- 100,000 a year of an unpowered propeller for the nose of a toy airplane. It is there for looks and must turn freely in the airstream at about 7 m/s.
- It should look large: at least 75 mm across.
- Datum: front face of a fixed plug, 3 mm across, on the axis. A fixed steel pin of 1.2 mm stands out of it. The pin's head, 2.2 mm wide and 0.6 mm thick, has its underside 6 mm ahead of the datum.
- The cowl begins 2 mm behind the datum and is about 13 mm wide 4 mm behind it.
- The floor can come within 51 mm of the axis.
- It is the first thing to hit the ground, and children touch it.

The propeller strikes first, so its blades have to bend rather than snap. I injection mould it in PA6, as one piece with two blades and a round hub of 8 mm.

At 83 mm across it looks large and stays about 10 mm clear of the nearest floor. The bore is 1.4 mm on the 1.2 mm pin, and the hub's bearing length is 5.6 mm in the 6 mm available, so it runs loose. The pin's head sits in a 2.6 mm well in the hub's front, where it can't catch a finger.

The outer part of the blades has a coarse pitch of about 70 mm. At 7 m/s that allows at most 7,000/70 = 100 turns a second. Square to their faces, the blades thin from about 1.1 mm at the root to 0.8 mm at the tip, and their edges are flat lands, 0.65 mm along the axis, rather than sharp.

The part in CadQuery (millimetres):

```python
"""Nose propeller. z points forward along the pin; z = 0 is the hub's rear face, 0.2 mm ahead of the plug's front face when the end play is shared evenly."""

import math
import cadquery as cq

PLAY = 0.2  # running clearance of moulded pieces
NOSE_SECTION = (0.65, 0.35)  # the land at each edge, and the rear face's share of the swelling between them
NOSE_BLADE = [(2.5, 3.6, 2.2, 1.3), (6, 4.8, 2.8, 1.2), (12, 6.2, 3.2, 1.1), (20, 5.8, 2.6, 1), (28, 4.3, 1.65, 0.9), (35, 2.9, 0.95, 0.85), (39.5, 2.1, 0.6, 0.8), (41.5, 1.6, 0.45, 0.8)]
SPINNER_D = 8
SPINNER_LENGTH = 7.8
NOSE_BLADE_Z = 3
PIN_D = 1.2
PIN_HEAD_D = 2.2
PIN_SEAT = 5.6


def blade_section(radius, width, rise, thick, z, hand, edge, belly):
    """A cambered section with a land at each edge; the leading edge lies forward (+z)."""
    lead_y, lead_z = hand * width / 2, z + rise / 2
    trail_y, trail_z = -hand * width / 2, z - rise / 2
    land, swell = edge / 2, 2 * (thick - edge)
    return (
        cq.Workplane("YZ")
        .workplane(offset=radius)
        .moveTo(lead_y, lead_z + land)
        .bezier(
            [(hand * width / 8, z + rise / 8 + (1 - belly) * swell + land), (trail_y, trail_z + land)],
            includeCurrent=True,
        )
        .lineTo(trail_y, trail_z - land)
        .bezier([(0, z - belly * swell - land), (lead_y, lead_z - land)], includeCurrent=True)
        .close()
        .val()
    )


def blade(rows, section, z, hand):
    return cq.Workplane(obj=cq.Solid.makeLoft([blade_section(*row, z, hand, *section) for row in rows]))


radius, bore, well = SPINNER_D / 2, (PIN_D + PLAY) / 2, PIN_HEAD_D / 2 + PLAY
crown = (well, SPINNER_LENGTH - radius + math.sqrt(radius ** 2 - well ** 2))
spinner = (
    cq.Workplane("XZ")
    .moveTo(*crown)
    .lineTo(well, PIN_SEAT)
    .lineTo(bore, PIN_SEAT)
    .lineTo(bore, 0)
    .lineTo(radius - 1.6, 0)
    .radiusArc((radius, 1), -2.2)
    .lineTo(radius, SPINNER_LENGTH - radius)
    .radiusArc(crown, -radius)
    .close()
    .revolve(360, (0, 0, 0), (0, 1, 0))
)

nose_blade = blade(NOSE_BLADE, NOSE_SECTION, NOSE_BLADE_Z, 1)
propeller = spinner.union(nose_blade).union(nose_blade.rotate((0, 0, 0), (0, 0, 1), 180))

result = propeller
```
